- Seven cables and hoses, bundled to about 39 mm, rise through a robot's vertical axis and turn with its turret by ±170°. Round them stands a fixed steel tube. This part must turn with the bundle, so that it never rubs on the tube.
- Datum: a shoulder in the turret, facing down; depths count downward from it.
- Turret: bore 66 mm from 0 to 25 mm; above the shoulder a 56 mm opening for the bundle.
- Lip seal for the tube from 25 to 33 mm, to be sheltered from dirt falling through the opening.
- Fixed tube: bore 52 mm, outside 60 mm, from 15 down to 227 mm.
- Fitted from below, before the seal and the tube.
- Dry, some dust; the bundle slides a little as it twists.
- Wanted: 300 a year.

Acetal is slippery against cable jackets and needs no grease, so the liner is turned from acetal tube.

The body is 50 mm outside, which leaves 1 mm all round in the fixed tube. A 3 mm wall gives a 44 mm bore for the 39 mm bundle.

The head is 66.3 mm across and 13 mm long. It presses 0.3 mm tight into the turret's bore, up against the shoulder, to turn the liner with the turret without screws. It ends 2 mm above the standing tube and covers the ring-shaped gap to the seal.

A press of 0.1 mm would be too light. On 66 mm, acetal shrinks 0.0065 mm per °C more than the iron turret, so 15 °C below the temperature of assembly such a head is loose, and the liner drops 2 mm onto the fixed tube. At 0.3 mm, the press holds to about 45 °C below. Acetal also creeps, so the head has a skirt as well, 65.5 mm outside and 62 mm inside, down to 24.5 mm below the shoulder. It clears the 60 mm tube by 1 mm all round, and the seal under it, pressed into the turret, lets a loose liner drop no more than 0.5 mm.

The liner is 231 mm long and comes out 4 mm below the tube, so the bundle touches only plastic there too. Both ends open out, to 56 mm at the top and 47 mm at the bottom, because the lines bend as they leave and a square edge would wear their jackets.

CAD program (CadQuery, mm):

```python
"""J1 liner, for the robot's vertical axis. z points up, and the turret's shoulder is at z = 326."""

import cadquery as cq

LINER_D, LINER_BORE, LINER_Z, LINER_HEAD, LINER_MOUTH, LINER_PRESS = 50, 44, (95, 326), (66, 13), 56, 0.3
LINER_SKIRT = (65.5, 62, 24.5)  # outside, inside, depth below the shoulder; the seal under it holds the liner up if the press creeps loose

LINER_NECK, LINER_HEAD_R = LINER_Z[1] - LINER_HEAD[1], (LINER_HEAD[0] + LINER_PRESS) / 2
SKIRT_R, SKIRT_BORE_R, SKIRT_END = LINER_SKIRT[0] / 2, LINER_SKIRT[1] / 2, LINER_Z[1] - LINER_SKIRT[2]
LINER_PROFILE = [(LINER_BORE / 2 + 1.5, LINER_Z[0]), (LINER_D / 2 - 0.5, LINER_Z[0]), (LINER_D / 2, LINER_Z[0] + 2), (LINER_D / 2, LINER_NECK),
                 (SKIRT_BORE_R, LINER_NECK), (SKIRT_BORE_R, SKIRT_END), (SKIRT_R, SKIRT_END), (SKIRT_R, LINER_NECK), (LINER_HEAD_R, LINER_NECK),
                 (LINER_HEAD_R, LINER_Z[1] - 1), (LINER_HEAD_R - 0.5, LINER_Z[1]), (LINER_MOUTH / 2, LINER_Z[1]), (LINER_BORE / 2 + 1.5, LINER_Z[1] - 4),
                 (LINER_BORE / 2, LINER_Z[1] - 10), (LINER_BORE / 2, LINER_Z[0] + 8)]

result = cq.Workplane("XZ").polyline(LINER_PROFILE).close().revolve(360, (0, 0, 0), (0, 1, 0))
```
